The body of a USB light bar that rests on a monitor. It carries all the electronics and gets rid of 5 W of heat. Datum: middle of the bar, x along it, y to the rear, z up.

- Outline 27 × 18 mm with half-round sides, gripped by a collar; 447 mm between the end caps.
- LED board 438 × 16 × 1 mm, LEDs down, its back at z 0.5.
- Control board 147 mm long, y −7.8 to 9.8, underside at z 3. A contact block 10.2 × 2.5 mm at x 22, y 3.5 reaches from it to the LED board.
- A key panel forms the top above z 3 for 150 mm. Two 2.2 mm screws enter it from below at x ±69, y −3.2, and need 0.4 mm of play all round.
- Lens flange 12 × 1.3 mm, y −6.9 to 5.1, underside at z −7.6; a 1 mm fin rises 4 mm from it at y 2.5.
- Light leaves through 8 mm, centred at y −1.5.
- Each cap has a 2 mm wide barb, catching 10.5 mm from the end at y −1.5, tip at z 0.9.
- Surface below 55 °C; 60,000 a year.

Nearly everything here runs the full length, so one extruded section can do it. Aluminium 6063 carries the heat from the LED board into the skin, and black anodising finishes it. Skin and web are 1 mm.

The web lies at z 0.5 to 1.5, directly on the back of the LED board. Grooves 1.4 mm high hold the board's edges with 0.4 mm of play, and their lips are only 1.2 mm wide. Two ledges rise from the web to z 3 for the control board. The lens grooves are 12.4 × 1.7 mm, and their roof is open from y −5.5 to 3.9 for the light and the fin.

After sawing, the top is milled away above z 3 for 150 mm, with 3 mm corners that a cutter can leave. The web gets a 15 × 11 mm way for the contacts, two 3 mm screw holes, and a 4 mm hole 12 mm from each end for the barbs. Those two lie over the window, so a drill reaches them from below.

The model, in FreeCAD:

```python
"""Housing."""

import FreeCAD as App
import Part
from FreeCAD import Vector

SLIDE = 0.4
BAR_L, BAR_D, BAR_H = 450, 27, 18
WALL = 1
CAP_T = 1.5
CATCH_X = 12
CATCH_D = 4
HOUSING_L = BAR_L - 2 * CAP_T
WINDOW_Y, WINDOW_W = -1.5, 8
CATCH_HOLES = [(side * (HOUSING_L / 2 - CATCH_X), WINDOW_Y) for side in (-1, 1)]
WEB_Z = 0.5  # underside of the web
LEDGE_Y = (-7, 9)  # the control board's ledges
LENS_Y, LENS_Z, LENS_T = (-6.9, 5.1), -7.6, 1.3  # the flange in its grooves
MIRROR_Y = WINDOW_Y + WINDOW_W / 2
PANEL_L = 150
PANEL_R = 3
SEAM_Z = 3
PANEL_PLAY = 0.4  # at each end and each screw, for its shrinkage and its growth when warm
PANEL_SCREWS = [(-69, -3.2), (69, -3.2)]
BOARD_T = 1
LED_BOARD_W = 16
LED_LIP = 1.2  # the lips of its grooves
CONTACT_X = 22
CONTACT_WAY, CONTACT_WAY_Y, CONTACT_WAY_R = (15, 11), 2, 2.5
SCREW_D = 2.2
WEB_HOLE = SCREW_D + 2 * PANEL_PLAY


def oval(grow=0):
    """The bar's outline, grown all round, over the housing's length."""
    x = -HOUSING_L / 2
    c = (BAR_D - BAR_H) / 2
    r = BAR_H / 2 + grow
    outline = [
        Part.LineSegment(Vector(x, -c, -r), Vector(x, c, -r)),
        Part.Arc(Vector(x, c, -r), Vector(x, c + r, 0), Vector(x, c, r)),
        Part.LineSegment(Vector(x, c, r), Vector(x, -c, r)),
        Part.Arc(Vector(x, -c, r), Vector(x, -c - r, 0), Vector(x, -c, -r)),
    ]
    wire = Part.Wire([curve.toShape() for curve in outline])
    return Part.Face(wire).extrude(Vector(HOUSING_L, 0, 0))


def patch(u0, u1, v0, v1):
    """A rectangle between its four sides, over the housing's length."""
    return Part.makeBox(HOUSING_L, u1 - u0, v1 - v0, Vector(-HOUSING_L / 2, u0, v0))


def housing_profile():
    """The bar less its hollow, with the corners rounded."""
    groove = (LED_BOARD_W + SLIDE) / 2
    hollow = oval(-WALL)
    # Web, and the ledges for the control board
    hollow = hollow.cut(patch(-BAR_D / 2, BAR_D / 2, WEB_Z, WEB_Z + WALL))
    for y in LEDGE_Y:
        hollow = hollow.cut(patch(y - WALL / 2, y + WALL / 2, WEB_Z, SEAM_Z))
    # Grooves for the LED board
    floor = WEB_Z - BOARD_T - SLIDE
    hollow = (
        hollow.cut(patch(-groove - WALL, groove + WALL, floor - WALL, WEB_Z))
        .fuse(patch(-groove, groove, floor, WEB_Z))
        .fuse(patch(-groove + LED_LIP, groove - LED_LIP, floor - WALL, WEB_Z))
    )
    # Window, and the grooves for the lens
    front, rear, roof = LENS_Y[0] - SLIDE / 2, LENS_Y[1] + SLIDE / 2, LENS_Z + LENS_T + SLIDE
    hollow = (
        hollow.cut(patch(front - WALL, rear + WALL, -BAR_H / 2, roof + WALL))
        .fuse(patch(front, rear, LENS_Z, roof))
        .fuse(patch(WINDOW_Y - WINDOW_W / 2, WINDOW_Y + WINDOW_W / 2, -BAR_H / 2, LENS_Z))
        .fuse(patch(WINDOW_Y - WINDOW_W / 2, MIRROR_Y + WALL + SLIDE, roof, roof + WALL))
    )
    profile = oval().cut(hollow).removeSplitter()
    # All long edges but those where the oval's flats run into its rounds
    edges = [
        e
        for e in profile.Edges
        if e.BoundBox.XLength > HOUSING_L / 2
        and abs(abs(e.CenterOfMass.y) - (BAR_D - BAR_H) / 2) > 0.01
    ]
    return profile.makeFillet(0.3, edges)


housing = housing_profile()

# Opening for the key panel
opening = Part.makeBox(PANEL_L, 2 * BAR_D, BAR_H, Vector(-PANEL_L / 2, -BAR_D, SEAM_Z))
opening = opening.makeFillet(PANEL_R, [e for e in opening.Edges if e.BoundBox.YLength > BAR_D])
housing = housing.cut(opening).removeSplitter()

# Ways through the web for the spring contacts, the panel's screws and the caps' barbs
contact_way = Part.makeBox(
    CONTACT_WAY[0],
    CONTACT_WAY[1],
    WALL,
    Vector(CONTACT_X - CONTACT_WAY[0] / 2, CONTACT_WAY_Y - CONTACT_WAY[1] / 2, WEB_Z),
)
contact_way = contact_way.makeFillet(
    CONTACT_WAY_R, [e for e in contact_way.Edges if e.BoundBox.ZLength > WALL / 2]
)
web_holes = [Part.makeCylinder(WEB_HOLE / 2, WALL, Vector(x, y, WEB_Z)) for x, y in PANEL_SCREWS]
catch_holes = [Part.makeCylinder(CATCH_D / 2, WALL, Vector(x, y, WEB_Z)) for x, y in CATCH_HOLES]
for way in [contact_way] + web_holes + catch_holes:
    housing = housing.cut(way)

result = housing.removeSplitter()
Part.show(result)
```
